- Lower shell of a bench balance: carries the weighing cell and stands on the table.
- Datum, in mm: pan axis x = y = 0, table z = 0, y rearward.
- Upper case: 212 wide, y -187 to 154; joint at z 60, falling 15° forward of y -86. M4 screws at (±66, -62), (±66, 120); 3 mm dowels at (±100, 0).
- Cell block and magnet: seats at z 16. M4 at y 75, 82.5; dowels at (3, 71), (-3, 86.5); 8 mm pilot at y 111.5, M3 18 before and behind.
- Weight drive and cover: M3 at z 21.5, at (0, -57.5), (±16.8, -21), (±40, 85). Columns: M3 at z 22.8, (±38, 0).
- Front feet: M8 at (±81, -157), wheel tops z 14, travel ±5.
- Hook: 10 mm passage on the axis.
- Service port: 6 mm, in the left wall at y -108, z 37, under a glued oval cap, 22 x 16.
- 52 N weight, 20 N push, 30 g packed; table 0.5° out; spills. 3,000 yearly.

So many seats and bosses, 3,000 times a year, pay for a die. I cast the shell in A380 with walls near 3 mm, drill it in a jig, mill the cell's seat and powder-coat it. Two shallow pockets in the rear wall need a slide.

The floor has two levels. At the front it lies at z 19, which leaves the foot wheels their 5 mm of travel. Behind them a keel goes down to z 8, to make room for the seat at z 16. That seat is hollowed from below to 3.5 mm, so the 4 mm heads of the M4 screws stay 0.5 mm inside the keel.

The case screws sit in pillars cored from below. Their heads bear on 3 mm of metal just under the joint, so short screws reach.

The third support is a rounded foot cast on at y 142.5. Three points cannot rock, and 5 mm of travel over 300 mm corrects about 0.95°, against the 0.5° asked.

CAD program (CadQuery, mm):

```python
"""Base."""

from math import cos, radians, tan
import cadquery as cq

WALL, DRAFT = 3, 2
HALF_WIDTH, REAR_Y, NOSE_REACH, NOSE_R, CORNER_R = 106, 154, 105, 560, 14
KEEL_Z = 8
BELLY_Z = 19
SEAM_Z = 60
KINK_Y, RAMP_ANGLE, FLARE_ANGLE = -86, 15, 9
KEEL_X = 83
KEEL_FRONT_Y = -135
POCKET_X, POCKET_Z, POCKET_SIZE = 40, 38, (58, 34)
REAR_FOOT_Y = 142.5
CAP_Y = -108
CAP_Z = 37
FOOT_X = 81
FOOT_Y = -157
FOOT_BOSS_Z = 31
STUD_D = 8
PILLARS = [(x, y) for x in (-66, 66) for y in (-62, 120)]
DOWEL_D, DOWEL_L, CASE_DOWELS = 3, 8, [(-100, 0), (100, 0)]
PAD_X, PAD_Y, PAD_Z, PAD_T, BOSS_Z, PLUG_D = 23, (66.5, 136), 16, 3.5, 21.5, 10
SEAM = cq.Plane(cq.Vector(0, KINK_Y, SEAM_Z), cq.Vector(1, 0, 0), cq.Vector(0, 0, 1))
RAMP, MITRE = SEAM.rotated((RAMP_ANGLE, 0, 0)), SEAM.rotated((90 + RAMP_ANGLE / 2, 0, 0))
BLOCK_Z = (18, 60)
LINK_Y = 12.5
FULCRUM_Y = 21.5
RATIO = 10
COIL_Y = FULCRUM_Y + RATIO * (FULCRUM_Y - LINK_Y)
BLOCK_SCREW_Y = (75, 82.5)
BLOCK_DOWELS = [(3, 71), (-3, 86.5)]
YOKE_SCREW_R = 18
PILOT_D = 8
COVER_SCREWS = [(-40, 85), (40, 85)]
CUP_T = 2
WEIGHT_H = 7.6
WEIGHT_LIFT = 2
WEIGHT_Z = BLOCK_Z[1] + CUP_T + WEIGHT_LIFT
BRACKET_SCREWS = [(0, -57.5), (-16.8, -21), (16.8, -21)]
COLUMN_X = 38
COLUMN_L = 50
GUARD_GAP = 1.2
RETAINER_Z = WEIGHT_Z + WEIGHT_H
COLUMN_Z = RETAINER_Z + GUARD_GAP - COLUMN_L
UP = (0, 0, 1)
DOWN = (0, 0, -1)
SIDES = (-1, 1)
PITCH = {3: 0.5, 4: 0.7, 8: 1.25}


def slope(angle):
    return tan(radians(angle))


def hole(at, along, d, depth, **more):
    return dict(at=at, along=along, d=d, depth=depth, **more)


def tapped(at, along, size, length):
    return hole(at, along, {3: 2.5, 4: 3.3, 8: 6.8}[size], length + 4 * PITCH[size], tap=size, tap_depth=length)


def reamed(at, along, d, depth):
    return hole(at, along, round(d - 0.2, 1), depth, ream=d)


def drilled(holes):
    """What drill, reamer and tap take away."""
    cuts = []
    for h in holes:
        r, wide = h["d"] / 2, h.get("tap", h.get("ream", h["d"])) / 2
        length = h.get("tap_depth", h["depth"])
        tip = [(r, length), (r, h["depth"])] if "tap" in h else []
        tool = turned([(0, 0), (wide, 0), (wide, length), *tip, (0, h["depth"] + 0.6 * r)])
        plane = cq.Plane(cq.Vector(h["at"]), cq.Vector(0, 1, 0), cq.Vector(h["along"]))
        cuts.append(tool.val().moved(cq.Location(plane)))
    return cuts


def turned(profile):
    return cq.Workplane("XZ").polyline(profile).close().revolve(360, (0, 0, 0), (0, 1, 0))


def without(body, tools):
    for tool in tools:
        body = body.cut(tool)
    return body


def boss(x, y, tip_z, root_z, d, draft=DRAFT):
    """A drafted round boss or core pin, d across at its tip."""
    root_r = d / 2 + abs(root_z - tip_z) * slope(draft)
    return turned([(0, tip_z), (d / 2, tip_z), (root_r, root_z), (0, root_z)]).translate((x, y, 0))


def pad(x, y, tip_z, root_z, draft=DRAFT, radius=0, plane="XY"):
    """A drafted block that spans x and y at its tip."""
    levels = []
    for z in (tip_z, root_z):
        grow = abs(z - tip_z) * slope(draft)
        level = cq.Sketch().rect(abs(x[1] - x[0]) + 2 * grow, abs(y[1] - y[0]) + 2 * grow)
        if radius:
            level = level.vertices().fillet(radius + grow)
        levels.append(level.moved(cq.Location(cq.Vector(sum(x) / 2, sum(y) / 2, z))))
    return cq.Workplane(plane).placeSketch(*levels).loft(ruled=True)


def plan(inset, wall=0, shift=0):
    """The housing's outline, measured from the kink in the seam."""
    nose, rear = inset + wall + shift - NOSE_REACH, REAR_Y - KINK_Y - inset / 2 - wall
    return (
        cq.Sketch()
        .push([(0, nose + NOSE_R)])
        .circle(NOSE_R)
        .reset()
        .push([(0, rear - 200)])
        .rect(2 * (HALF_WIDTH - inset - wall), 400, mode="i")
        .reset()
        .vertices()
        .fillet(CORNER_R - inset - wall)
    )


def hull(rings, wall=0):
    """Rings (inset, rise) lofted over the seam: level behind the kink, sloping in front of it."""
    halves = []
    for plane, lean, side in ((SEAM, 0, -1), (RAMP, slope(RAMP_ANGLE), 1)):
        levels = [
            plan(inset, wall, rise * lean).moved(cq.Location(cq.Vector(0, 0, rise)))
            for inset, rise in rings
        ]
        half = cq.Workplane(plane).placeSketch(*levels).loft(ruled=True)
        halves.append(half.intersect(cq.Workplane(MITRE).rect(1000, 1000).extrude(side * 500)))
    return halves[0].union(halves[1])


def tub(wall):
    """The base's outer form, or with wall its hollow."""
    deep, over = 46, 1 if wall else 0
    above_belly = cq.Workplane("XY", origin=(0, 0, BELLY_Z + wall)).rect(1000, 1000).extrude(500)
    piece = (
        hull([(deep * slope(FLARE_ANGLE), -deep), (-over * slope(FLARE_ANGLE), over)], wall)
        .intersect(above_belly)
        .edges("<Z")
        .fillet(1.5 if wall else 3)
    )
    rear_draft = slope(FLARE_ANGLE) / 2
    levels = []
    for z in (KEEL_Z + wall, BELLY_Z + wall + 4):
        x, front = KEEL_X - wall + (z - KEEL_Z) * slope(3), KEEL_FRONT_Y + wall - (z - KEEL_Z) * slope(3)
        rear = REAR_Y - wall - (SEAM_Z - z) * rear_draft
        points = [(-x, rear), (-x, front + 13), (25 - x, front), (x - 25, front), (x, front + 13), (x, rear)]
        level = cq.Sketch().polygon([*points, points[0]]).vertices().fillet(3)
        levels.append(level.moved(cq.Location(cq.Vector(0, 0, z))))
    keel = cq.Workplane("XY").placeSketch(*levels).loft(ruled=True)
    return piece.union(keel).edges("<Z").fillet(1 if wall else 1.5)


def rear_foot():
    fin = pad((-4.2, 4.2), (REAR_FOOT_Y - 5.5, REAR_FOOT_Y + 5.5), 0, KEEL_Z + 1, 4)
    return fin.faces("<Z").edges("|X").fillet(5)


def rear_pockets():
    (w, h), floor = POCKET_SIZE, REAR_Y - 4.5
    return [pad((s * POCKET_X - w / 2, s * POCKET_X + w / 2), (POCKET_Z - h / 2, POCKET_Z + h / 2), -floor, -REAR_Y - 1, 8, 4, "XZ") for s in SIDES]


def base_skin():
    skin = tub(0).union(rear_foot())
    skin = without(skin, rear_pockets())
    skin = skin.cut(pad((2.5 - PAD_X, PAD_X - 2.5), (PAD_Y[0] + 2.5, PAD_Y[1] - 2.5), PAD_Z - PAD_T, KEEL_Z - 1, 8, 4))
    skin = without(skin, [boss(x, y, SEAM_Z - WALL, KEEL_Z - 1, 9) for x, y in PILLARS])
    return without(skin, [boss(s * FOOT_X, FOOT_Y, FOOT_BOSS_Z + 0.5, BELLY_Z - 1, 5.4) for s in SIDES])


def base_room():
    w, h = POCKET_SIZE
    room = tub(WALL)
    room = without(room, [pad((s * POCKET_X - w / 2 - 2, s * POCKET_X + w / 2 + 2), (REAR_Y - 7, REAR_Y + 5), POCKET_Z + h / 2 + WALL, KEEL_Z, 1, 3) for s in SIDES])
    room = room.cut(pad((-PAD_X, PAD_X), PAD_Y, PAD_Z, KEEL_Z, 8, 6))
    room = without(room, [boss(x, y, SEAM_Z, KEEL_Z, 14.5) for x, y in PILLARS])
    room = without(room, [boss(s * FOOT_X, FOOT_Y, FOOT_BOSS_Z, BELLY_Z, 14) for s in SIDES])
    room = without(room, [boss(x, y, z, KEEL_Z, 6.5) for x, y, z in BASE_BOSSES])
    return without(room, [boss(x, y, SEAM_Z, BELLY_Z, 7) for x, y in CASE_DOWELS])


def cap_plane():
    """The base's left face at the oval cap."""
    flare = RAMP.toWorldCoords((-cos(radians(FLARE_ANGLE)), 0, -cos(radians(90 - FLARE_ANGLE)))) - RAMP.origin
    depth = RAMP.toLocalCoords(cq.Vector(0, CAP_Y, CAP_Z)).z
    return cq.Plane(cq.Vector(-HALF_WIDTH - depth * slope(FLARE_ANGLE), CAP_Y, CAP_Z), RAMP.yDir, flare)


BASE_BOSSES = [*[(x, y, BOSS_Z) for x, y in BRACKET_SCREWS + COVER_SCREWS], *[(s * COLUMN_X, 0, COLUMN_Z) for s in SIDES]]
BASE_HOLES = [
    *[tapped(top, DOWN, 3, 7.5) for top in BASE_BOSSES],
    *[tapped((s * FOOT_X, FOOT_Y, BELLY_Z), UP, STUD_D, FOOT_BOSS_Z - BELLY_Z + 3) for s in SIDES],
    *[hole((x, y, SEAM_Z), DOWN, 4.8, WALL + 1) for x, y in PILLARS],
    *[hole((0, y, PAD_Z), DOWN, 4.5, PAD_T + 1) for y in BLOCK_SCREW_Y],
    *[hole((0, COIL_Y + s * YOKE_SCREW_R, PAD_Z), DOWN, 3.4, PAD_T + 1) for s in SIDES],
    *[reamed((x, y, PAD_Z), DOWN, DOWEL_D - 0.02, PAD_T + 1) for x, y in BLOCK_DOWELS],
    *[reamed((x, y, SEAM_Z), DOWN, DOWEL_D - 0.02, DOWEL_L / 2 + 1) for x, y in CASE_DOWELS],
    reamed((0, COIL_Y, PAD_Z), DOWN, PILOT_D, PAD_T + 1),
    hole((0, 0, KEEL_Z), UP, PLUG_D, WALL + 1),  # for the hook that weighs below, a loose accessory
    hole(cap_plane().origin, cap_plane().zDir * -1, 6, WALL + 1),  # service port
]

base = base_skin().cut(base_room())
base = without(base, drilled(BASE_HOLES))

result = base
```
